This is the rear end plate of a drone's slide-out battery. Two packs, each 49 mm wide and 74 mm high, stand side by side against it, with their undersides at y = -78.

Datum: centre line, at the height of the power connector; x sideways, y up, in mm. These fix to the plate:

- two hanger bars, located by M3 screws at (±24,12);
- a latch block, M3 at (±8,12.5);
- six tie rods, M2.5, at (±54.5,-63), (±54.5,-29) and (±12,-82.5), the last pair also carrying the floor;
- the floor's two tabs, 16 wide and 2 thick, centred at (±26,-79).

The underside of the aircraft's rail is at y = 17. The rail ends 18 mm in front of this plate, but the front end plate shares your outline and slides under it; stay below it. The packs weigh 2.1 kg together, and a hard landing triples that; you carry half. A chafed pack or lead must not find a live path through the plate. Make it light. Volume is 100 a year.

Half of 2.1 kg at three times its weight is 31 N, brought in by the floor's tabs and the lowest rods and taken up by two hanger screws. Strength is easy, so insulation picks the material: 2 mm phenolic laminate, which a chafed lead can touch safely. It is a flat piece, routed from sheet in one go.

The floor's tabs stand in slots of 18.5 x 2.3 mm, whose round ends clear the tabs' square corners. The hanger holes are 3.1 mm, since they set where the battery hangs; the latch holes are 3.4 mm and the rod holes 2.9 mm.

The outline stays close round the fixings, 58 mm to each side and up to y = 15.5, which keeps the shared outline 1.5 mm under the rail. That leaves only 1.3 mm of sheet above the latch holes, the plate's thinnest edge. Four windows with 4 mm corners take out some 7 g between the fixings.

The part in FreeCAD (millimetres):

```python
"""Cage rear."""

import math

import FreeCAD as App
import Part
from FreeCAD import Vector

CLEAR_M25 = 2.9
CLEAR_M3 = 3.4
FIT_M3 = 3.1
SIDES = (1, -1)
Z_BELLY = 250


def both(*points):
    """Each point, then its twin on the other side."""
    return [(side * p[0], *p[1:]) for p in points for side in SIDES]


RAIL_T = 6
DOVETAIL_X = 24
Z_RAIL = Z_BELLY - RAIL_T
CAGE_T = 2
CAGE_CORNERS = [(17, 140.5, 4), (22, 143.5, 4), (58, 143.5, 10), (58, 204, 20), (49, 233, 10), (38, 242.5, 5)]  # x, z, radius
CAGE_WINDOWS = both((32, 170, 24, 32), (32, 202, 24, 20))
RUNNER_DROP = 8
RUNNER_SCREW_DROP = 5
RUNNER_ENDS = both((DOVETAIL_X, Z_RAIL - RUNNER_SCREW_DROP))
ROD_D = 5
PACK_W = 49
PACK_H = 74
PACK_X = PACK_W / 2 + 0.1
PACK_HEADROOM, PACK_SIDE_ROOM = 12, 2.9  # for 10% of swelling in the stack, and for packs that are 2 mm oversize
LID_T = 1
Z_LID = Z_RAIL - RUNNER_DROP - LID_T
Z_PACK = Z_LID - PACK_HEADROOM - PACK_H
Z_FLOOR = Z_PACK - CAGE_T
FLOOR_TAB = 16
FLOOR_TAB_X = 26
SIDE_RODS = both(*[(PACK_X + PACK_W / 2 + PACK_SIDE_ROOM + ROD_D / 2, z) for z in (164, 198)])
RODS = SIDE_RODS + both((12, Z_FLOOR - ROD_D / 2))  # the last pair carries the floor, and ties the end plates onto its tabs
LATCH_THREAD_L = 15
LATCH_H = 10
LATCH_SCREW_X = 8
Z_LATCH = Z_BELLY - 0.5 - LATCH_THREAD_L
LATCH_SCREWS = both((LATCH_SCREW_X, Z_LATCH + LATCH_H / 2))
Z_PLUG = 227


def outline(corners):
    """A polygon from (x, y, corner radius), counter-clockwise."""
    points = [Vector(x, y, 0) for x, y, _ in corners]
    arcs = []
    for i, (x, y, radius) in enumerate(corners):
        corner = points[i]
        back = (points[i - 1] - corner).normalize()
        ahead = (points[(i + 1) % len(points)] - corner).normalize()
        half_angle = back.getAngle(ahead) / 2
        setback = radius / math.tan(half_angle)
        middle = corner + (back + ahead).normalize() * (radius / math.sin(half_angle) - radius)
        arcs.append((corner + back * setback, middle, corner + ahead * setback))
    edges = []
    for i, arc in enumerate(arcs):
        edges.append(Part.LineSegment(arcs[i - 1][2], arc[0]).toShape())
        edges.append(Part.Arc(*arc).toShape())
    return Part.Face(Part.Wire(edges))


def symmetric(half):
    """The corners of the +x half, then their mirror images."""
    return half + [(-x, y, radius) for x, y, radius in reversed(half)]


def discs(points, d):
    return [Part.Face(Part.Wire(Part.makeCircle(d / 2, Vector(x, y, 0)))) for x, y in points]


def windows(rows, radius):
    return [
        outline([
            (x - width / 2, y - length / 2, radius),
            (x + width / 2, y - length / 2, radius),
            (x + width / 2, y + length / 2, radius),
            (x - width / 2, y + length / 2, radius),
        ])
        for x, y, width, length in rows
    ]


def slot(x, y, centers, width):
    dx, r = centers / 2, width / 2
    a, b = Vector(x - dx, y - r, 0), Vector(x + dx, y - r, 0)
    c, d = Vector(x + dx, y + r, 0), Vector(x - dx, y + r, 0)
    return Part.Face(Part.Wire([
        Part.LineSegment(a, b).toShape(),
        Part.Arc(b, Vector(x + dx + r, y, 0), c).toShape(),
        Part.LineSegment(c, d).toShape(),
        Part.Arc(d, Vector(x - dx - r, y, 0), a).toShape(),
    ]))


def cage_end_outline():
    """The outline and holes that both end plates share; here y is the height above the ground on which the drone stands."""
    holes = windows(CAGE_WINDOWS, 4)
    holes += discs(RUNNER_ENDS, FIT_M3)
    holes += discs(RODS, CLEAR_M25)
    for x, y in both((FLOOR_TAB_X, Z_FLOOR + CAGE_T / 2)):
        holes.append(slot(x, y, FLOOR_TAB + 0.2, CAGE_T + 0.3))
    return outline(symmetric(CAGE_CORNERS)).cut(holes)


profile = cage_end_outline().cut(discs(LATCH_SCREWS, CLEAR_M3))
plate = profile.extrude(Vector(0, 0, CAGE_T))

result = plate.translated(Vector(0, -Z_PLUG, 0))
Part.show(result)
```
